A servo motor's rotor is built from three packs, each 20 mm long, and every layer should be the same piece. Positions are from the shaft's axis.

- Shaft: 55.05 diameter, with two opposite keys 8 wide that stand 3 above it.
- Magnets: ten round each pack, 29 wide with flat undersides, 5.8 thick at the crown. They are glued on and need locating sideways.
- A 0.4 bandage covers the magnets. Outside it a 0.8 air gap is wanted to the stator's 112 bore.
- The stator has twelve teeth. Their pull on ten poles repeats every 6° and should cancel between the packs.
- Peak torque 90 N m, up to 3,500 rpm; the layer must be balanced in itself.
- 360,000 a year.

Cancelling a 6° ripple with three packs means setting them 2° apart. Three pairs of keyways do this in one sheet, so one progressive die serves all packs. The pairs are 110° apart. That is three magnet pitches of 36° plus 2°, so choosing the next pair advances the magnets by 2°. Three pitches also swap north and south, so the magnets are glued on once the packs are on the shaft, with like poles in line from pack to pack. Opposite keyways keep the sheet balanced.

The material is 0.5 mm M400-50A with bonding varnish, 40 layers to a pack. The bore is punched to its finished 55, with no stock to grind, and the layers are lined up on a mandrel while bonding, for a 0.05 mm press fit.

The magnet flats lie 49 mm from the axis: 56 less 0.8 of gap, 0.4 of bandage and 5.8 of magnet. Ribs 1 mm high stand between the flats and locate each magnet with 0.1 mm of play a side. Ten 10 mm holes on an 80 mm circle lighten the rotor and leave 4 mm of iron under each magnet's middle.

The part in OpenSCAD (millimetres):

```openscad
// Rotor sheet.

$fn = 96;

SHEET = 0.5;
POLES = 10;
PACKS = 3;
SKEW = 2;
ROTOR_FLAT = 49;
MAGNET_W = 29;
MAGNET_RIB = 1;
MAGNET_PLAY = 0.1;
ROTOR_HOLE = 10;
ROTOR_HOLE_CIRCLE = 80;
KEYWAY_STEP = 3 * 360 / POLES + SKEW;  // each pack takes another keyway
KEY_SIDES = [0, 180];  // inner keys and keyways come in opposite pairs, so that the rotor is balanced as drawn
ROTOR_SEAT = 55;
SLIP = 0.04;
ROTOR_KEY = [8, 7, 4];  // width, height, depth in the shaft
KEY_TOP = 0.3;

PACK_TURNS = [for (k = [0 : PACKS - 1]) KEYWAY_STEP * (k - 1)];

function turned(p, degrees) = [
    p[0] * cos(degrees) - p[1] * sin(degrees),
    p[0] * sin(degrees) + p[1] * cos(degrees)
];

// Ten flats for the magnets, with a low rib between each two.
module rotor_outline() {
    y = MAGNET_W / 2 + MAGNET_PLAY;
    pole = [
        [ROTOR_FLAT + MAGNET_RIB, -y],
        [ROTOR_FLAT, -y],
        [ROTOR_FLAT, y],
        [ROTOR_FLAT + MAGNET_RIB, y]
    ];
    polygon([for (k = [0 : POLES - 1], p = pole) turned(p, 90 + 360 / POLES * k)]);
}

module keyway_outline(key) {
    width = key[0] + SLIP;
    translate([-width / 2, ROTOR_SEAT / 2 - key[2]])
        square([width, key[1] + KEY_TOP]);
}

linear_extrude(height = SHEET)
    difference() {
        rotor_outline();
        circle(d = ROTOR_SEAT);
        for (turn = PACK_TURNS, side = KEY_SIDES)
            rotate(turn + side)
                keyway_outline(ROTOR_KEY);
        for (k = [0 : POLES - 1])
            rotate(90 + 360 / POLES * k)
                translate([ROTOR_HOLE_CIRCLE / 2, 0])
                    circle(d = ROTOR_HOLE);
    }
```
